On each rear axle of a small tracked robot, the pulley's hub is pushed against a shoulder and must not creep outward. Please design the piece that keeps it there.

Measured from the hull's side, the hub ends at 66 mm in a flat face of 32 mm outside diameter. The next fixed thing on the axle is a 20 mm circlip, 23.8 mm across, whose near face stands at 103.8. The axle between them is plain, 19.96 mm in diameter, and turns with hub and clip. The wheel comes up against the clip's other side, and skidding can press it inward with some 400 N. The place is wet and muddy. We need 60 a year.

Hub, clip and axle all turn together, so nothing rubs here and a plain sleeve does the job. I turn it from 6061 bar and finish it black against the wet.

Its length is the gap, 37.8 mm. The bore is 20.1, so it slides over the axle by hand. The outside is 26 mm, which covers the whole circlip and stays within the hub's face. The ring where clip and sleeve meet has about 108 mm² inside the chamfer, so 400 N presses with 4 MPa. Steel would gain nothing. The ends have 0.3 mm chamfers, so no burr holds the sleeve off its faces.

CAD program (CadQuery, mm):

```python
"""Wheel spacer."""

import cadquery as cq

CIRCLIPS = {15: (14.3, 1), 20: (19, 1.2), 25: (23.9, 1.2), 30: (28.6, 1.5)}  # DIN 471: groove, thickness

WHEEL_HUB_Z = 105
REAR_HUB_END = 66
WHEEL_CLIP_Z = WHEEL_HUB_Z - CIRCLIPS[20][1]  # a rear wheel stops on this circlip, with its pin hole in line
AXLE_D = 20

spacer = (
    cq.Workplane("XY", origin=(0, 0, REAR_HUB_END))
    .circle(26 / 2)
    .circle((AXLE_D + 0.1) / 2)
    .extrude(WHEEL_CLIP_Z - REAR_HUB_END)
    .edges("%CIRCLE")
    .chamfer(0.3)
)

result = spacer
```
